In a floor cleaning robot, a shelf carries the clean water tank (113 N full, on three rubber pads) over the battery, whose top is 5.4 mm below the shelf's underside. Measure x from the centre plane and y rearward from the rear face of an upright bulkhead. The battery ends at x ±88 and y 97.7. The bulkhead's foot lies on the shelf with 4.5 mm holes at x ±136, y 10.7. Two pillars with M6 threads stand under it at x ±132, y 97.7. An upright post, front face at y 111.4, has 4.5 mm holes at x ±66, 13 mm below the shelf's underside. Tank fittings 22 mm across pass down at (127, 47.7), (100, 77.7) and (-104, 77.7). The skin leaves 180 mm to each side at the front and 159 at the post. Three cable bundles need holding at the outer edges. The place may get wet; 3,000 are needed a year.

The shelf must join four neighbours and leave the battery its 5.4 mm, so it has to be thin. I laser it from 2.28 mm DC01 steel, fold it once and zinc plate it.

The fold turns the rear edge down 23 mm between x ±77. It gives the post a face to screw to, and stiffens the middle of the span between the pillars. Outside the fold the plate works flat. Half the tank's weight at the rear, 57 N, puts 28 N on each pillar. At the fold's end, 55 mm inside the pillar, that bends a strip about 101 mm wide: 1,550 / 87 = 17.8 MPa, so the gauge is ample.

Clinched M4 nuts take the screws of bulkhead and post, since 2.28 mm is too thin for a good thread. The fittings get 26 mm holes, 2 mm clear all round. Pairs of slots hold the cable ties.

The part in FreeCAD (millimetres):

```python
"""Tank shelf. Here the bulkhead's rear face lies at y = 102.28, and the shelf's underside at z = 231."""

import math
import FreeCAD as App
import Part
from FreeCAD import Vector

SHEET = 2.28
CLEAR_M6 = 6.6
CLINCH_M4 = 5.4
SIDES = (1, -1)  # left, right
FLOOR = 121
BAY_Y = (-170, 100)
REAR_FACE = BAY_Y[1] + SHEET
PILLAR_L = 110
SHELF_Z = FLOOR + PILLAR_L
WELL_Z = SHELF_Z + SHEET
POST_FACE, POST_X = 216, 77
POST_Y = POST_FACE - SHEET
PILLARS = [(s * x, y) for x, y in ((122, -14), (132, 200)) for s in SIDES]
SHELF_SCREWS = [(s * 136, 113) for s in SIDES]
POST_SCREWS = [(s * 66, 218) for s in SIDES]
VALVE = (127, 150)
GAUGE = (100, 180)
DRAIN = (-104, 180)
TIES = {  # middle of the bundle, which runs along y
    "charge 3": (-138, 145, 226),
    "hubs 2": (-156, 130, 225),
    "machine 4": (156, 116, 228),
}
Y, Z = Vector(0, 1, 0), Vector(0, 0, 1)


def span(middle, size):
    return middle - size / 2, middle + size / 2


def rect(u, v):
    return [(u[0], v[0]), (u[1], v[0]), (u[1], v[1]), (u[0], v[1])]


def both_sides(half):
    """A symmetric outline from its half at +x."""
    return [*half, *[(-p[0], *p[1:]) for p in reversed(half)]]


def outline(points, z, r=0):
    """A polygon with rounded corners (a third number is that corner's own radius)."""
    spots = [Vector(p[0], p[1], z) for p in points]
    corners = []
    for k, spot in enumerate(spots):
        a = (spot - spots[k - 1]).normalize()
        b = (spots[(k + 1) % len(spots)] - spot).normalize()
        radius, turn = points[k][2] if len(points[k]) > 2 else r, a.getAngle(b)
        if radius:
            leg = radius * math.tan(turn / 2)
            middle = spot + (b - a).normalize() * (radius / math.cos(turn / 2) - radius)
            corners.append((spot - a * leg, middle, spot + b * leg))
        else:
            corners.append((spot,))
    edges = []
    for before, corner in zip(corners[-1:] + corners, corners):
        if (corner[0] - before[-1]).Length > 1e-6:
            edges.append(Part.LineSegment(before[-1], corner[0]).toShape())
        if len(corner) == 3:
            edges.append(Part.Arc(*corner).toShape())
    return Part.Face(Part.Wire(edges))


def prism(points, start, end, r=0):
    return outline(points, start, r).extrude(Z * (end - start))


def holes(spots, d, start, end):
    return [Part.makeCylinder(d / 2, end - start, Vector(x, y, start)) for x, y in spots]


def tie_slots(start, end):
    """Two slots leave a bar for each cable tie."""
    return [prism(rect(span(x + s * 4.5, 3.5), span(y, 8)), start, end, 1) for x, y, _ in TIES.values() for s in SIDES]


through = (SHELF_Z - 1, WELL_Z + 1)

# The bent sheet's profile has y and z as its coordinates
profile = [
    (REAR_FACE, SHELF_Z),
    (POST_Y - SHEET, SHELF_Z, SHEET),
    (POST_Y - SHEET, 210),
    (POST_Y, 210),
    (POST_Y, WELL_Z, 2 * SHEET),
    (REAR_FACE, WELL_Z),
]
bent = prism(profile, -POST_X, POST_X)
bent.rotate(Vector(0, 0, 0), Vector(1, 1, 1), 120)  # x to y, y to z, z to x

shelf = prism(both_sides([(166, REAR_FACE, 3), (166, 175, 8), (146, 210, 8), (POST_X + 25, 210, 3), (POST_X + 15, 203, 3)]), SHELF_Z, WELL_Z)

cutters = holes([VALVE, GAUGE, DRAIN], 26, *through)
cutters += holes(PILLARS[2:], CLEAR_M6, *through)
cutters += holes(SHELF_SCREWS, CLINCH_M4, *through)
cutters += [Part.makeCylinder(CLINCH_M4 / 2, 216 - 208, Vector(x, 208, z), Y) for x, z in POST_SCREWS]
cutters += tie_slots(*through)

result = bent.fuse(shelf).removeSplitter().cut(cutters).removeSplitter()
Part.show(result)
```
